- Removable rear wall of a cabinet round a powered hose reel; it comes off for service.
- Datum: x from the robot's middle, z from the deck, mm.
- It lies on flanges folded in from the cabinet's sides, x ±182 to ±214, with bends of 4.5 mm outer radius. The roof's edge is at z 460.
- The reel, 476 across, turns about z 245 and comes within 4 mm of the wall. Its rims span x −132 to 150.
- The hose leaves at z 73 to 115. An arm 64 wide, at z 30 to 36, follows it through the wall, covering x −139 to 157. A finger needs 25 mm beside it.
- A stop button goes high on this wall: 22.5 hole, head 40 across, body reaching 45 inside, with its leads behind that.
- The wet hose must dry; fingers must stay off the reel's upper part.
- Rain and spray. 100 a year.

With the reel 4 mm away there is no room for ribs or folds inside, so this is a flat sheet, laser-cut from 1.5 mm 5052 and powder coated. The flanges stiffen it through six M5 screws, three on each side. It weighs about 0.55 kg. It stops 3 mm inside the cabinet's width on each side, and 2 mm short of deck and roof.

The mouth for hose and arm is 364 mm wide, from flange to flange. At the end of the arm's travel 182 − 157 = 25 mm are left for a finger. It is 130 mm high, 15 mm above the hose, and open at the bottom, so the sheet passes over the arm.

Fifteen slots of 90 by 6 mm give 80 cm² for drying, and are too narrow for a finger.

The stop button sits at x −150, z 417, so its body passes beside the reel's rim.

CAD program (CadQuery, mm):

```python
"""Cabinet back, drawn flat: x is the robot's, y is the height above the ground, with the deck at 445, and z = 0 is the outer face."""

import math
import cadquery as cq

SIDES = (-1, 1)
CLEAR = {3: 3.4, 4: 4.5, 5: 5.5, 6: 6.6, 8: 9.0, 10: 11.0}
PANEL_THREAD = 22  # IEC 60947-5-1 fitting in a 22.5 hole
DECK_Z = 445
CAB_SHEET = 1.5
CAB_X = 214
CAB_BACK = 420
CAB_TOP = 935
ROOF_BREAK, ROOF_SLOPE = 230, 9  # the roof falls away toward the back
CAB_BACK_TOP = CAB_TOP - (CAB_BACK - ROOF_BREAK) * math.tan(math.radians(ROOF_SLOPE))
CAB_FLANGE = 32
BACK_SCREWS = [(s * 196, z) for s in SIDES for z in (480, 675, 870)]
MOUTH = (2 * (CAB_X - CAB_FLANGE), 130)
BACK_STOP = (-150, 862)


def notch_at_deck(size, radius):
    return (
        cq.Workplane("XY")
        .center(0, DECK_Z)
        .rect(size[0], 2 * size[1])
        .extrude(CAB_SHEET)
        .edges("|Z")
        .fillet(radius)
    )


low, high = DECK_Z + 2, CAB_BACK_TOP - 2
back = (
    cq.Workplane("XY")
    .center(0, (low + high) / 2)
    .rect(2 * CAB_X - 6, high - low)
    .extrude(CAB_SHEET)
    .edges("|Z")
    .fillet(5)
    .cut(notch_at_deck(MOUTH, 20))
)
back = (
    back.faces(">Z")
    .workplane(origin=(0, 0, 0))
    .pushPoints(BACK_SCREWS)
    .hole(CLEAR[5] + 0.5)
    .pushPoints([BACK_STOP])
    .hole(PANEL_THREAD + 0.5)
    .center(0, 780)
    .rarray(110, 16, 3, 5)
    .slot2D(90, 6)
    .cutBlind(-CAB_SHEET)
)

result = back
```
